A toy puppy is fed plastic bones, 19 mm long, 8 mm wide and 4.6 mm thick. This part is its mouth: it guides each bone into a tube and finishes the edge of the plush.

Measure from the tube's end, z outward along the tube's axis, which rises 30 degrees toward the outside. The tube is 13 mm across outside, and its bore is 9.9 mm at the end. At least 5 mm of its length is free to fit over. A 19 mm hole in the head shell surrounds the inner part of the funnel.

The muzzle's plush has a 20 mm hole. Its surface crosses the axis at z = 13 mm and leans 18 degrees from square, with the lower edge nearer the tube. No filling may be reachable here.

The bones are acetal and must slide in unaided. A child may pull on the mouth with 90 N. Quantity: 100,000 a year.

A wide entry and a steep floor pull against each other. A cone from 16.6 mm down to 9.8 mm over 12 mm catches the bone easily, but its lower wall then falls only about 14 degrees, little more than acetal needs to slide on ABS. So I add a tongue along the bottom. Its top runs almost parallel to the axis and falls about 28 degrees. It also sticks out past the lip, where it shows the child where to put the bone.

The 9.8 mm throat opens into the tube's 9.9 mm, so no ledge faces the bone while the two are centred. But the sleeve has 0.1 mm of play to each side, and a funnel that sets low leaves a ledge of 0.05 mm in the bone's way. So it is held up against the tube while the glue sets. A sleeve 5 mm long fits over the tube for glue: 90 N over π x 13 x 5 = 204 mm² is 0.44 MPa.

The lip is 24 mm across, 1.3 mm thick and leans with the muzzle. It laps the 20 mm hole by 2 mm all round, and the plush is glued under it. Its outer edge is rounded.

I mould it in ABS. The parting follows the underside of the slanted lip, and a polished core forms the cone.

The model, in CadQuery:

```python
"""Mouth funnel. z runs outward from the tube's end, and x toward the lower side of the mouth."""

import math
import cadquery as cq

DRAFT = 1.0
PLAY = 0.2
ROOT_R = 0.65

CHUTE_BORE = 10
CHUTE_D = 13
SOCKET_D = 15.4
SOCKET_L = 5
FUNNEL_L, MOUTH_D = 12, 20
LIP_AT, LIP_TILT, LIP_D, LIP_T = 13, 18, 24, 1.3  # the funnel's lip lies on the muzzle's plush and shuts the filling in
TONGUE = ((1.7, 5.8, 2), (1.4, 5.4, FUNNEL_L + 1), (1.1, 4.4, FUNNEL_L + 4), (0.7, 2, FUNNEL_L + 6))  # half thickness, half width, place


def tan(angle):
    return math.tan(math.radians(angle))


def turned(profile):
    """The solid of a profile of (radius, height) about the z axis."""
    return cq.Workplane("YZ").polyline(profile).close().revolve(360, (0, 0, 0), (0, 1, 0))


def lip_face(ahead=0.0):
    """A plane so far ahead of the underside of the funnel's lip, which leans as the muzzle does."""
    c, s = math.cos(math.radians(LIP_TILT)), math.sin(math.radians(LIP_TILT))
    return cq.Workplane(cq.Plane(origin=(ahead * s, 0, LIP_AT + ahead * c), xDir=(c, 0, -s), normal=(s, 0, c)))


r, bore, end = MOUTH_D / 2, (CHUTE_D + PLAY) / 2, LIP_AT + LIP_D / 2
flare = (end - FUNNEL_L) * tan(DRAFT)
outside = [(SOCKET_D / 2, -SOCKET_L), (SOCKET_D / 2 + 0.1, 2), (r, FUNNEL_L - 1.2), (r + flare, end)]
inside = [(r - 1.7 + flare, end), (r - 1.7, FUNNEL_L), (CHUTE_BORE / 2 - 0.1, 0)]

lip_r = LIP_D / 2 + LIP_AT * tan(2 * DRAFT)
lip = cq.Workplane(obj=cq.Solid.makeCone(lip_r, lip_r - end * tan(2 * DRAFT), end))

rims = [
    cq.Wire.makeEllipse(a, b, cq.Vector(r - 2.8, 0, z), cq.Vector(0, 0, 1), cq.Vector(1, 0, 0))
    for a, b, z in TONGUE
]
tongue = cq.Workplane(obj=cq.Solid.makeLoft(rims, True)).intersect(
    turned([(0, 0), (SOCKET_D / 2 - 0.5, 2), (r - 0.6, FUNNEL_L - 1.2), (r - 0.6, 30), (0, 30)])
)

funnel = (
    lip.cut(lip_face().rect(300, 300).extrude(-150))
    .union(turned([(0, 0), (bore, 0), (bore + 0.05, -SOCKET_L), *outside, (0, end)]))
    .cut(lip_face(LIP_T).rect(300, 300).extrude(150))
    .faces(">Z")
    .edges()
    .fillet(ROOT_R)
    .cut(turned([*inside, (0, 0), (0, end)]))
    .union(tongue)
)

result = funnel
```
